To draw a battery out of a mine robot, a fitter folds out a small bail on the pack's end panel and pulls. Design that bail. Distances count from its pivot axis.

- It turns on two 2.5 mm pins. Each leg runs in a slot of the panel, 5.5 mm wide, centred 24.5 mm either side of the middle.
- The panel's face lies 4.5 mm outward of the pivot. The slots are 5 mm deep beyond the pivot, and run from 6.2 mm below it to 10.7 mm above.
- Shut, the bail lies flat on the face, below the panel's top edge at 41.5 mm.
- A rubber catch, 16 mm wide and 3 mm proud, has its top edge 35.8 mm above the pivot. The bail's bar snaps over it with 0.3 mm of squeeze.
- It opens by 80 degrees and takes a hand pull of 100 N.
- Wet, dusty air with firedamp; no light alloy.
- Yearly need: 240.

One bent rod does the whole job: 5 mm stainless 304, cross-drilled at both ends and bent four times at 7.5 mm radius. It needs no coating in wet air.

The legs start in the slots at 45 degrees and then turn parallel to the face. This crank brings the rod from the sunk pivot out to 7 mm, so its back lies on the panel's face at 4.5 mm. It also lets the legs swing 80 degrees before they meet the slots' lower ends.

The bar's middle is 38 mm above the pivot. Its lower side, at 35.5 mm, squeezes the catch by 0.3 mm, and the catch stands higher than the rod's middle, so it holds. Between the legs 44 mm are free for two fingers.

The 2.6 mm cross holes leave 1.2 mm of rod on each side. With 100 N at its middle, the 49 mm bar bends at no more than 100 × 49 / 4 / 12.3 = 100 MPa, about half of what 304 bears.

The part in CadQuery (millimetres):

```python
"""Pull loop. It swings about x, and lies shut in z = LOOP_RISE."""

import math
import cadquery as cq

LOOP_D, LOOP_X, LOOP_TOP, LOOP_BEND = 5, 24.5, 142.5, 7.5  # a bail that lies flat on the panel and folds out
LOOP_PIVOT_Z = 104.5
LOOP_PIVOT_DEEP = 4.5
LOOP_CRANK = 45
LOOP_TAIL = 3.5
LOOP_PIN_D = 2.5
LOOP_RISE = LOOP_PIVOT_DEEP + LOOP_D / 2  # from the pivot out to the bail's plane
RIGHT = (1, 0, 0)


def polar(diameter, angle):
    return diameter / 2 * math.cos(math.radians(angle)), diameter / 2 * math.sin(math.radians(angle))


along, out = polar(2, LOOP_CRANK)
side = [(-LOOP_TAIL * along, -LOOP_TAIL * out), (LOOP_RISE * along / out, LOOP_RISE), (LOOP_TOP - LOOP_PIVOT_Z, LOOP_RISE)]
path = cq.Wire.makePolygon(
    [cq.Vector(-LOOP_X, *p) for p in side] + [cq.Vector(LOOP_X, *p) for p in reversed(side)]
).fillet(LOOP_BEND)

loop = (
    cq.Workplane(cq.Plane(origin=(-LOOP_X, *side[0]), xDir=RIGHT, normal=(0, along, out)))
    .circle(LOOP_D / 2)
    .sweep(path)
)
pin_hole = cq.Workplane("YZ").circle((LOOP_PIN_D + 0.1) / 2).extrude(LOOP_X + LOOP_D, both=True)

result = loop.cut(pin_hole)
```
